This housing encloses a robot's battery and drives, and is its chassis. Datum: floor under its centre; x back, y right, z up, in mm.

- Lid joint at z 462. Lid recess: 756.16 × 364.16, corners 16, 14 deep. Seal: 3 mm cord. M8 clearance holes: y ±206, pitch 48; x ±402, y ±39 and ±117.
- Four axle units: x ±280, z 176, seats y ±184; spigot 95.9; M8 at ±52, ±40; O-ring 100 × 3.
- Tray: z 238, M6 at x ±250 and ±310, y ±165.
- Rails: y ±202, z 382, M8 at x ±316 and ±346; terminal boxes: y ±234, M5 at x ±96.
- Skirts: z 118, M6 at (±48, ±150).
- Thirteen cable glands a side, z 423: M16 × 1.5 at x −30 and 258, the others M12 × 1.5.
- Stay within y ±240, above z 70.
- Contain 7 bar; water test 10.5. Joints at least 25 long, gap at most 0.15.
- Each wheel: 1,128 N down, 902 N sideways.
- Outdoors; 50 a year.

Pressure governs. At 10.5 bar a plain 6 mm wall would fail across the 352 mm floor, so 12 mm hoops run round sides and belly every 96 mm. The wall between them spans 84 mm and sees 1.05 × 84² / (2 × 6²) = 103 MPa. The hoops themselves come near proof stress, so first castings need the water test.

Such ribs, bosses and pads are easiest cast. A356 in sand suits 50 a year, with 1.5° of draft on the ribs and 3 mm fillets. The castings must be heat-treated to T6: as cast, A356 yields at about 83 MPa, below the wall's 103.

The flange is 36 wide and 17 thick. A 13 mm register enters the lid, and 13 mm of flat land follows, making a 26 mm path before the seal groove. Nothing on the box centres the lid, so all the play can gather on one side: a register of 756 × 364 would leave 0.16 there, which is 0.01 too much. The register is therefore milled to 756.06 × 364.06. Play is 0.05 a side, so 0.10 is the most that can open, and 0.05 is left for the tolerances of both parts.

The axle pads are 27 thick. With a 0.5 lead-in they leave 26.5 mm of bore, because the O-ring's groove lies in the face instead. Haunches lead each pad into the floor, and no screw hole goes through the wall.

The model, in build123d:

```python
"""Box. Its register and the land inside the seal make the flame path; the register stands in the lid, which so ties the walls together."""

import math
from build123d import *

UP = (0, 0, 1)
DOWN = (0, 0, -1)
RIGHT = (0, 1, 0)
SIDES = (-1, 1)
HANGING = (Align.CENTER, Align.CENTER, Align.MAX)
PITCH = {3: 0.5, 4: 0.7, 5: 0.8, 6: 1.0, 8: 1.25, 12: 1.75}  # ISO metric coarse
TAP_DRILL = {3: 2.5, 4: 3.3, 5: 4.2, 6: 5.0, 8: 6.8, 12: 10.2}
SHORT_RUN_OUT = 2  # pitches past the thread, where a blind hole ends close under a flameproof wall's far side


def corners(x, y, z):
    return [(a * x, b * y, z) for a in SIDES for b in SIDES]


def level(spots, z, x=0, y=0):
    """The same pattern at height z, moved by x and y."""
    return [(p[0] + x, p[1] + y, z) for p in spots]


AXLE_X, AXLE_Z = 280, 176
CAST_DRAFT = 1.5
CAST_FILLET = 3
BOX_BOTTOM = 118
BOX_TOP = 462
BOX_WALL = 6
BOX_X, BOX_Y, BOX_CORNER, BOX_BILGE, END_DRAFT = 378, 182, 16, 8, 1  # half sizes under the flange
REGISTER_H = 13
REGISTER_GROWTH = 0.03  # a side, over the box's half sizes: a lid pushed to one side then opens 0.10 at most
FLAME_LAND = 13
FLANGE_W, FLANGE_T, BOLT_EDGE, LID_GROOVE = 36, 17, 12, (4, 2.3)
FLANGE_X, FLANGE_Y, FLANGE_CORNER = (size + FLANGE_W for size in (BOX_X, BOX_Y, BOX_CORNER))
WALL_Z = (BOX_BOTTOM + BOX_WALL, BOX_TOP - FLANGE_T)
RIB_PITCH, RIB_T, RIB_Y, RIB_Z = 96, 12, 232, 82  # the hoops reach out to RIB_Y, and down to RIB_Z
RIB_XS = [k * RIB_PITCH for k in range(4)]
END_RIB_YS, END_RIB_T, END_RIB_X = (-117, -39, 39, 117), 14, 331
LID_SEAL = [size + FLAME_LAND + LID_GROOVE[0] / 2 for size in (BOX_X, BOX_Y, BOX_CORNER)]  # the seal runs on a rounded rectangle
LID_T = 14
LID_TOP = BOX_TOP + LID_T
BOLT_X, BOLT_Y = FLANGE_X - BOLT_EDGE, FLANGE_Y - BOLT_EDGE
WALL_FACE, PAD_INSIDE, PAD_W, PAD_TOP, PAD_BROW, HAUNCH_Y = 184, 157, 136, 238, 233, 120
RAIL_Y = 202
RAIL_Z = 382
RAIL_BOSSES, BOSS_D, FLOOR_BOSS_L = (316, 346), 20, 18
TERMINAL_Y = RIB_Y + 2
GLAND_Z, GLAND_THREAD, GLAND_BOSS_D = 423, 16, 26
GLAND_X = {"eye": -258, "drop": -222, "lookout": -162, "edge": -126, "service": -66, "charge": -30, "key": 30, "antenna": 66, "deck": 126, "side eye": 162, "tail eye": 222, "rear": 258, "speaker": 318}
GLAND_XS, LARGE_GLAND_XS = list(GLAND_X.values()), [GLAND_X["charge"], GLAND_X["rear"]]
GLAND_Y = BOX_Y - BOX_WALL + GLAND_THREAD
GLAND_ROWS = {12: [x for x in GLAND_XS if x not in LARGE_GLAND_XS], 16: LARGE_GLAND_XS}
SKIRT_SCREWS = corners(RIB_PITCH / 2, 150, BOX_BOTTOM)
PAD_SCREW = (30, 165)
TRAY_SCREWS = [p for s in SIDES for p in corners(AXLE_X + s * PAD_SCREW[0], PAD_SCREW[1], PAD_TOP)]
SPIGOT_D = 96
SPIGOT_LEAD = 0.5
SLEEVE_BOLTS = (52, 40)
SEAL_RING, SEAL_GROOVE = (100, 3), (4, 2.3)  # the groove lies in the pad's face, outside the spigot's flame path


def facing(point, way):
    """A place whose z axis points that way."""
    return Plane(origin=point, z_dir=way).location


def placed(spots, way):
    return [facing(p, way) for p in spots]


def across(x):
    """The plane square to x; it is drawn in y and z."""
    return Plane.YZ.offset(x)


def along(y):
    """The plane square to y; it is drawn in x and z, and extrudes toward -y."""
    return Plane.XZ.offset(-y)


def outline(points, plane=Plane.XY):
    """A closed outline; a third value rounds that corner."""
    with BuildSketch(plane) as sketch:
        Polygon(*[p[:2] for p in points], align=None)
        for p in points:
            if len(p) > 2:
                fillet(sketch.vertices().sort_by_distance((p[0], p[1], 0))[0], p[2])
    return sketch.sketch


def mirrored(points):
    """A symmetric outline from its right half."""
    return points + [(-p[0], *p[1:]) for p in reversed(points) if p[0]]


def block(xs, ys, zs, mode=Mode.ADD):
    with Locations((min(xs), min(ys), min(zs))):
        Box(abs(xs[1] - xs[0]), abs(ys[1] - ys[0]), abs(zs[1] - zs[0]), align=Align.MIN, mode=mode)


def drill(spots, way, d, depth):
    """Holes into the face that looks that way."""
    with Locations(*placed(spots, way)):
        Cylinder(d / 2, depth, align=HANGING, mode=Mode.SUBTRACT)


def tap(spots, way, size, depth, run_out=3):
    """Blind tapped holes, drilled so many pitches deeper."""
    drill(spots, way, size, depth)
    drill(spots, way, TAP_DRILL[size], depth + run_out * PITCH[size])


LID_BOLTS = [p for k in range(8) for p in corners((k + 0.5) * RIB_PITCH / 2, BOLT_Y, LID_TOP)] + [(s * BOLT_X, y, LID_TOP) for s in SIDES for y in END_RIB_YS]
SLOPE = math.tan(math.radians(CAST_DRAFT))


def rounded_rectangle(x, y, radius, z):
    return outline([(-x, -y, radius), (x, -y, radius), (x, y, radius), (-x, y, radius)], Plane.XY.offset(z))


def rib_section(root, way, run, thickness, height):
    """Of a rib that stands that way on a wall, with its draft and fillets."""
    half, toe = thickness / 2, thickness / 2 + CAST_FILLET + 0.5
    plane = Plane(origin=root, x_dir=Vector(way).cross(Vector(run)), z_dir=run)
    return outline(mirrored([(toe, -3), (toe, 0), (half, 0, CAST_FILLET), (half - height * SLOPE, height)]), plane)


def cast_boss(spots, way, d, height):
    """With its draft and its fillet to the wall."""
    root = d / 2 + height * SLOPE
    with BuildPart(mode=Mode.PRIVATE) as part:
        revolve(outline([(0, -3), (root + CAST_FILLET + 0.5, -3), (root + CAST_FILLET + 0.5, 0), (root, 0, CAST_FILLET), (d / 2, height), (0, height)], Plane.XZ), Axis.Z)
    with Locations(*placed(spots, way)):
        add(part.part)


def end_wall(z, inset=0):
    """Where the rear wall lies at that height."""
    return BOX_X - inset - (WALL_Z[1] - z) * math.tan(math.radians(END_DRAFT))


def box_body(inset, top):
    """Inside, its corners are rounder than outside, which thickens them."""
    low = BOX_BOTTOM + inset
    with BuildPart() as body:
        extrude(outline(mirrored([(end_wall(z, inset), z) for z in (low, top)]), along(0)), BOX_Y - inset, both=True)
        fillet([e for e in body.edges() if low + 1 < e.center().Z < top - 1], BOX_CORNER + inset / 2)
        fillet(body.faces().sort_by(Axis.Z)[0].edges(), BOX_BILGE + 1.5 * inset)
    return body.part


def box_ribs():
    """Half a hoop round side and belly, one that the axle interrupts, and a rib inside the rear wall."""
    top, depth = WALL_Z[1] + 1, RIB_Y - BOX_Y + 1
    with BuildPart() as hoop:
        with BuildLine():
            Polyline((0, BOX_Y, top), (0, BOX_Y, BOX_BOTTOM), (0, 0, BOX_BOTTOM))
        sweep(rib_section((0, BOX_Y, top), RIGHT, DOWN, RIB_T, depth), transition=Transition.RIGHT)
        extrude(outline(mirrored([(RIB_Y - 6, RIB_Z, 30), (RIB_Y, 290), (RIB_Y, 415, 40), (FLANGE_Y - 2, top)]), across(0)), RIB_T, both=True, mode=Mode.INTERSECT)
    with BuildPart() as short:
        add(hoop.part)
        extrude(outline([(0, RIB_Z), (110, RIB_Z), (BOX_Y - 12, BOX_BOTTOM), (BOX_Y - 12, PAD_BROW + 1), (WALL_FACE + 10, PAD_BROW + 2), (RIB_Y - 16, 300), (RIB_Y - 16, top), (0, top)], across(0)),
                RIB_T, both=True, mode=Mode.INTERSECT)
    foot, head = (Vector(end_wall(z, BOX_WALL), 0, z) for z in (WALL_Z[0] - 1, BOX_TOP))
    run = (head - foot).normalized()
    with BuildPart() as end:
        extrude(rib_section(foot, run.cross(Vector(RIGHT)), run, END_RIB_T, depth), (head - foot).length, dir=run)
        extrude(outline([(foot.X - 10, BOX_BOTTOM), (END_RIB_X, 230, 60), (END_RIB_X, 380, 60), (head.X - 14, BOX_TOP - 2), (head.X + 3, BOX_TOP - 2), (foot.X + 1, BOX_BOTTOM)], along(0)),
                END_RIB_T, both=True, mode=Mode.INTERSECT)
    return hoop.part, short.part, end.part


def axle_pad(stock):
    """It carries a wheel's sleeve and a corner of the tray; a haunch leads it into the floor."""
    wall, floor = BOX_Y - BOX_WALL, WALL_Z[0]
    with BuildPart() as pad:
        extrude(outline([(HAUNCH_Y, BOX_BOTTOM), (WALL_FACE + stock, BOX_BOTTOM), (WALL_FACE + stock, PAD_BROW), (WALL_FACE + 4, PAD_BROW), (WALL_FACE + 4, PAD_TOP + 6), (BOX_Y - 1, PAD_TOP + 30),
                         (wall, PAD_TOP + 6), (wall, PAD_TOP, CAST_FILLET), (PAD_INSIDE, PAD_TOP), (PAD_INSIDE, floor + 3, CAST_FILLET), (HAUNCH_Y, floor)], across(AXLE_X)), PAD_W / 2, both=True)
    return pad.part


def box_casting(stock=0):
    """The right half, with so much stock on the faces that are milled."""
    hoop, short, end = box_ribs()
    top = BOX_TOP + REGISTER_H + stock
    with BuildPart() as box:
        add(box_body(0, WALL_Z[1]))
        extrude(rounded_rectangle(FLANGE_X, FLANGE_Y, FLANGE_CORNER, WALL_Z[1]), FLANGE_T + stock, dir=UP, taper=-CAST_DRAFT)
        fillet(box.faces().filter_by(Axis.Z).sort_by(Axis.Z)[1].inner_wires()[0].edges(), 2 * CAST_FILLET)
        grow = REGISTER_GROWTH + stock
        extrude(rounded_rectangle(BOX_X + grow, BOX_Y + grow, BOX_CORNER + grow, BOX_TOP + stock), REGISTER_H, dir=UP, taper=CAST_DRAFT if stock else 0)
        add(box_body(BOX_WALL, top + 1), mode=Mode.SUBTRACT)
        block((0, 2 * BOX_X), (0, 2 * BOX_Y), (0, top), Mode.INTERSECT)
        add(axle_pad(stock))
        add([Pos(x, 0, 0) * (hoop if x < AXLE_X - PAD_W / 2 else short) for x in RIB_XS] + [Pos(0, y, 0) * end for y in END_RIB_YS if y > 0])
        cast_boss(level(SKIRT_SCREWS[-1:], WALL_Z[0]), UP, BOSS_D - 4, FLOOR_BOSS_L)
        cast_boss([(x, BOX_Y, RAIL_Z) for x in RAIL_BOSSES], RIGHT, BOSS_D, RAIL_Y - BOX_Y + stock)
        cast_boss([(RIB_PITCH, BOX_Y, RAIL_Z)], RIGHT, BOSS_D - 2, TERMINAL_Y - BOX_Y + stock)
        split(bisect_by=Plane.YZ)
        mirror(about=Plane.YZ)
        cast_boss([(x, BOX_Y, GLAND_Z) for x in GLAND_XS], RIGHT, GLAND_BOSS_D, GLAND_Y - BOX_Y + stock)
    return box.part


right = lambda spots: [p for p in spots if p[1] > 0]
axles = [(a * AXLE_X, WALL_FACE, AXLE_Z) for a in SIDES]
with BuildPart() as box:
    add(box_casting())
    with BuildSketch(Plane.XY.offset(BOX_TOP)):
        for s, mode in ((1, Mode.ADD), (-1, Mode.SUBTRACT)):
            x, y, radius = (v + s * LID_GROOVE[0] / 2 for v in LID_SEAL)
            RectangleRounded(2 * x, 2 * y, radius, mode=mode)
    extrude(amount=-LID_GROOVE[1], mode=Mode.SUBTRACT)
    drill(level(right(LID_BOLTS), BOX_TOP), UP, 8, FLANGE_T)
    drill(axles, RIGHT, SPIGOT_D, WALL_FACE - PAD_INSIDE + CAST_FILLET)
    with Locations(*placed(axles, RIGHT)):
        Cone(SPIGOT_D / 2, SPIGOT_D / 2 + SPIGOT_LEAD, SPIGOT_LEAD, align=HANGING, mode=Mode.SUBTRACT)
    with BuildSketch(along(WALL_FACE)):
        with Locations(*[(x, z) for x, y, z in axles]):
            Circle(SEAL_RING[0] / 2 + SEAL_GROOVE[0])
            Circle(SEAL_RING[0] / 2, mode=Mode.SUBTRACT)
    extrude(amount=SEAL_GROOVE[1], mode=Mode.SUBTRACT)
    tap([(x + u, y, z + v) for x, y, z in axles for u, v, _ in corners(*SLEEVE_BOLTS, 0)], RIGHT, 8, 18, SHORT_RUN_OUT)
    tap([(a * x, RAIL_Y, RAIL_Z) for a in SIDES for x in RAIL_BOSSES], RIGHT, 8, 17, SHORT_RUN_OUT)
    tap([(a * RIB_PITCH, TERMINAL_Y, RAIL_Z) for a in SIDES], RIGHT, 5, 14)
    for size, xs in GLAND_ROWS.items():  # M12 and M16 x 1.5
        drill([(x, GLAND_Y, GLAND_Z) for x in xs], RIGHT, size, GLAND_THREAD)
    tap(right(TRAY_SCREWS), UP, 6, 11)
    tap(right(SKIRT_SCREWS), DOWN, 6, 15)
    mirror(about=Plane.XZ)

result = box.part
```
